A large vacuum pump stands in store with its inlet facing up. This cover keeps dust out until the pump is bolted under its chamber.

Depths are from the inlet's flat top face.
- Opening: 651 mm bore in a ring 750 outside.
- Bolt holes: 20 of 14 on a 720 circle. Four screw recesses, 18 across, lie on the same circle. Leave all of them uncovered.
- Inside the bore, a water tube's top lies 13.6 below the face. The cover must not touch it.
- It must stay in place without screws when the pump is pushed about.
- One person lifts it off by a central grip, whose two feet stand 120 apart and need a flat surface.
- It never sees vacuum.
- 60 a year, at low cost; there is no budget for press dies.

A shallow pan that drops into the bore holds itself in place, so no screws or clips are needed. It is 645 across where it enters the 651 bore, with 3 clear all round, and can't slide off.

The pan's underside reaches 11 below the face. That is deep enough to locate it and leaves 2.6 over the water tube. The rim is 692 across: it rests on about 20 of the ring's face and ends 5 short of the screw recesses and 7 short of the bolt holes.

I spin it from 1.5 mm aluminium 3003, which is soft enough to follow a simple former. The cover weighs about 0.40 m² × 1.5 mm × 2,730 kg/m³ = 1.6 kg; in steel it would be near 4.7 kg. The corners are rounded for spinning, and the one under the rim ends where the ring's face begins, so the rim lies flat. The middle is flat for the grip. It is painted, which is harmless as it never sees vacuum.

The model, in OpenSCAD:

```openscad
// Inlet cover, drawn upside down: z is the depth below the ring's top face.

$fn = 360;

COVER_T = 1.5;  // sheet thickness
COVER_SINK = 9.5;  // from the ring's face down to the pan's upper side

WALL_R = 321;  // inside of the sunk wall
RIM_R = 346;
BEND = 3 * COVER_T;
ARC_STEPS = 16;

function arc(centre, r, from, to) =
    [for (i = [0 : ARC_STEPS])
        let (a = from + (to - from) * i / ARC_STEPS)
        centre + r * [cos(a), sin(a)]];

function reversed(points) =
    [for (i = [len(points) - 1 : -1 : 0]) points[i]];

// The spun piece from its centre to its rim, t out from its inside.
function inlet_cover_line(t = 0) = concat(
    [[0, COVER_SINK + t]],
    arc([WALL_R - BEND, COVER_SINK - BEND], BEND + t, 90, 0),
    arc([WALL_R + BEND, BEND - COVER_T], BEND - t, 180, 270),
    [[RIM_R, t - COVER_T]]
);

rotate_extrude()
    polygon(concat(inlet_cover_line(), reversed(inlet_cover_line(COVER_T))));
```
